At each end of the robot's brush beam an end plate is bolted on, and the plate carries the brush. The beam is a folded channel of 3 mm aluminium, too thin to hold a thread. Find a way to give the bolts a hold.

Datum: the channel's end face, at half its height. The inside is 86 mm high and 34 mm deep, open to the front. Two M8 × 20 bolts enter square to the end face, 26 mm above and below the datum and 15 mm in front of the channel's inner back wall. Each passes a 1.6 mm washer and the 5 mm plate first. The plate must lie flat on the beam's end.

If the robot is set down on its brush, 275 N pushes up on the plate, 125 mm ahead of the bolts. Wet surroundings; the beam is painted complete. 600 a year.

After washer and plate, 13.4 mm of each bolt is left. A block 14 mm thick uses all of it, 1.7 diameters of thread in aluminium, and the bolt does not stick out behind.

The block is sawn from 14 × 30 mm 6061 bar, 78 mm long. In the 86 mm channel that leaves 4 mm above and below for the weld, and 4 mm to the channel's front edge. The welds go on the inner sides only, so the end face stays flat for the plate. The two M8 threads are tapped through after welding, so that distortion cannot shift them.

The set-down load gives 275 × 125 = 34 N m. Over 52 mm between bolts that is 661 N each, and about 675 N with the direct share. On 8 × 13.4 mm of thread it presses with only 6 MPa.

CAD program (FreeCAD, mm):

```python
"""Beam block. The origin is its middle, 7 mm inside the channel's end face; x runs along the beam, y to its open front, z up."""

import FreeCAD as App
import Part
from FreeCAD import Vector

BAR_W, BAR_D, BAR_H = 14, 30, 78  # along the beam, front to back, upright
PLATE_BOLT_Z = (67, 119)  # heights on the robot, where the beam's middle is at 93
X = Vector(1, 0, 0)


def make_beam_block():
    beam_block = Part.makeBox(BAR_W, BAR_D, BAR_H, Vector(-BAR_W / 2, -BAR_D / 2, -BAR_H / 2))
    holes = [
        Part.makeCylinder(8 / 2, BAR_W, Vector(-BAR_W / 2, 0, z - sum(PLATE_BOLT_Z) / 2), X)
        for z in PLATE_BOLT_Z
    ]
    return beam_block.cut(holes)


result = make_beam_block()
Part.show(result)
```
